- Front right-hand skin of a machine cabinet and its operating panel; 20 a year. No fastener may show.
- Datum: lower left corner, at the seam with the flat front skin. The cabinet's side is at 410 mm, the roof's underside at 1938 mm.
- The roof's corner is rounded to 40 mm. The side frame begins 43.5 mm behind the front face.
- Touch panel: 1.7 kg, cut-out 294 × 226 mm, centred at 180 mm across and 1621 mm up.
- Three push buttons for 22.3 mm holes, bezels 35 mm, at 64, 180 and 296 mm across, 1406 mm up.
- Support: four level rails, 60 mm high, centred 33, 675, 1295 and 1905 mm up. Their front faces lie 3.5 mm behind the column's face, and they are drilled at 40 and 320 mm across.
- Earth: a 10 mm² wire, to an M6 stud on the column's back at 90 mm across, 495 mm up.
- Loads are finger presses. Clean, dry hall.

The column has to look like one smooth piece while carrying a screen and three buttons.

- **Make:** one DC01 sheet, 1.5 mm thick: laser cut, corner rolled, ends folded, then powder coated. This needs no mould or press tool.
- **Fixing:** studs welded to its back go through the rails, so the face has no screw holes. With 1.5 mm sheet, 2 mm remains in front of the rails for the studs' base plates.
- **Earth:** the wire's stud is welded on with the others, before the powder coat. Its 14 mm flange is masked, as the wire's lug must lie on bare metal.
- **Corner:** 40 mm outside radius, to follow the roof. The side then runs on to 43 mm, 0.5 mm short of the side frame.
- **Ends:** 25 mm flanges at top and bottom stiffen the edges. They pass the outer rails with 1.5 mm to spare, and stop 5 mm before the round corner so that it can be rolled.
- **Openings:** the screen's cut-out and the three 22.3 mm holes all lie between the two upper rails, which leaves the space behind them free.

The part in CadQuery (millimetres):

```python
"""Control column.

x runs across, y up and z out of the face. The origin lies on the face, 185 mm across and 969 mm up from the brief's datum.
The constants count from the cabinet's left side and the floor, where that datum lies at 2240 and 105.
"""

import math

import cadquery as cq

SHEET, BEND_R = 1.5, 1.5  # the panels' cut edges are to be broken 0.3 by hand before the powder coat
WIDTH = 2650
SILL_Z = 105
ROOF_Z = 2045
COLUMN_X, COLUMN_R = 2240, 40  # seam between front skin and control column; the column's round corner
ROOF_T = 2
FRAME_TOP = ROOF_Z - ROOF_T
SKIN_H, SKIN_Z = FRAME_TOP - SILL_Z, (FRAME_TOP + SILL_Z) / 2
SKIN_RETURN = 25
SLIM = 40
STUD_PLATE = (30, 50, 2)
BAY_Y0 = SHEET + STUD_PLATE[2] + SLIM
HMI_X = 2420
HMI_Z = 1726
HMI_CUT = (294, 226)
BUTTON_Z, BUTTON_PITCH, BUTTON_HOLE = 1511, 116, 22.3  # IEC 60947-5-1 mounting hole

flat = WIDTH - COLUMN_R - COLUMN_X
half = SKIN_H / 2
bend = BEND_R + SHEET
flange_end = flat / 2 - 5  # the flanges end short of the round corner

# the sheet with its top and bottom flanges
column = (
    cq.Workplane("YZ", origin=(-flat / 2, 0, 0))
    .moveTo(-half, -SKIN_RETURN)
    .lineTo(-half, -bend)
    .tangentArcPoint((bend, bend))
    .lineTo(half - bend, 0)
    .tangentArcPoint((bend, -bend))
    .lineTo(half, -SKIN_RETURN)
    .lineTo(half - SHEET, -SKIN_RETURN)
    .lineTo(half - SHEET, -bend)
    .tangentArcPoint((-BEND_R, BEND_R))
    .lineTo(bend - half, -SHEET)
    .tangentArcPoint((-BEND_R, -BEND_R))
    .lineTo(SHEET - half, -SKIN_RETURN)
    .close()
    .extrude(flange_end + flat / 2)
)
strip = cq.Workplane("XY", origin=(flange_end, 0, -SHEET)).box(
    flat / 2 - flange_end, SKIN_H - 2 * bend, SHEET, centered=(False, True, False)
)

# the round corner and its short return
inner_r = COLUMN_R - SHEET
diagonal = math.sqrt(0.5)
corner = (
    cq.Workplane("XZ", origin=(flat / 2, 0, -COLUMN_R))
    .moveTo(0, COLUMN_R)
    .threePointArc((COLUMN_R * diagonal, COLUMN_R * diagonal), (COLUMN_R, 0))
    .lineTo(COLUMN_R, 0.5 - BAY_Y0 + COLUMN_R)
    .lineTo(inner_r, 0.5 - BAY_Y0 + COLUMN_R)
    .lineTo(inner_r, 0)
    .threePointArc((inner_r * diagonal, inner_r * diagonal), (0, inner_r))
    .close()
    .extrude(SKIN_H / 2, both=True)
)
column = column.union(strip).union(corner)

# openings for the HMI and the buttons
middle = HMI_X - COLUMN_X - flat / 2
hmi = cq.Workplane("XY").center(middle, HMI_Z - SKIN_Z).rect(*HMI_CUT).extrude(-SHEET)
buttons = (
    cq.Workplane("XY")
    .center(middle, BUTTON_Z - SKIN_Z)
    .rarray(BUTTON_PITCH, 1, 3, 1)
    .circle(BUTTON_HOLE / 2)
    .extrude(-SHEET)
)

result = column.cut(hmi).cut(buttons)
```
